A mower's plastic drive wheel needs a hard centre that passes the gearmotor's torque into it.
- Shaft: 12 mm, stepped down to 10 mm with two flats 8.5 mm apart. The flatted length is 20 mm from the shoulder; an M8 thread follows.
- An M8 nut, tightened to 10 N m over a washer of 24 mm outside diameter, must clamp the part against the shoulder and not the shaft's own end.
- The wheel is moulded round the part. Its boss starts at the shoulder and is 30.8 mm across; its web lies 17 to 20.5 mm from the shoulder.
- Torque is 4.5 N m at peak, in both directions. The plastic should see no more than 5 MPa.
- Wet grass and fertiliser, outdoors.
- 60,000 a year.

The nut's 10 N m give about 10 / (0.2 x 0.008) = 6,250 N. The shoulder offers only 38 mm², so the seat sees some 160 MPa. That rules out plastic, and wet grass rules out plain steel. Sintered stainless gives a flatted bore and a hexagon straight from the die, which pays at 60,000 a year.

The part is 20.5 mm long, half a millimetre more than the flats, so the nut always clamps it. A hexagon of 22 mm across flats and 17 mm long drives the wheel. At 4.5 N m it presses on the plastic with about 3.5 MPa. Its corners are rounded to 1.5 mm.

At the web it steps down to a tapered spigot of 16.6 mm. The step keeps the wheel from moving inward, and the washer keeps it from moving outward. The bore has 0.06 mm of play over the nominal shaft.

The model, in CadQuery:

```python
"""Wheel hub. The nut, tightened to 10 N m, clamps it against the shaft's shoulder, and the flats drive it; its hexagon passes the torque to the wheel at 3.5 MPa. The shoulder lies at z = -5, and z points toward the nut."""

from math import cos, radians
import cadquery as cq

WEB_Z = 12
WEB_T = 3.5
HUB_Z = -5
WHEEL_HUB_AF = 22
WHEEL_SPIGOT_D = 16.6
SHAFT_END_D = 10
SHAFT_FLATS = 8.5


def keyed_bore(z0, z1):
    flats = cq.Workplane("XY", origin=(0, 0, z0)).rect(SHAFT_FLATS + 0.06, 20).extrude(z1 - z0)
    return cq.Workplane("XY", origin=(0, 0, z0)).circle((SHAFT_END_D + 0.06) / 2).extrude(z1 - z0).intersect(flats)


def hub_hexagon(z0, z1):
    return (
        cq.Workplane("XY", origin=(0, 0, z0))
        .polygon(6, WHEEL_HUB_AF / cos(radians(30)))
        .extrude(z1 - z0)
        .edges("|Z")
        .fillet(1.5)
    )


def wheel_hub_body():
    spigot = cq.Workplane("XY", origin=(0, 0, WEB_Z)).circle(WHEEL_SPIGOT_D / 2).extrude(WEB_T, taper=7)
    return hub_hexagon(HUB_Z, WEB_Z).union(spigot)


hub = wheel_hub_body().cut(keyed_bore(HUB_Z, WEB_Z + WEB_T))

result = hub
```
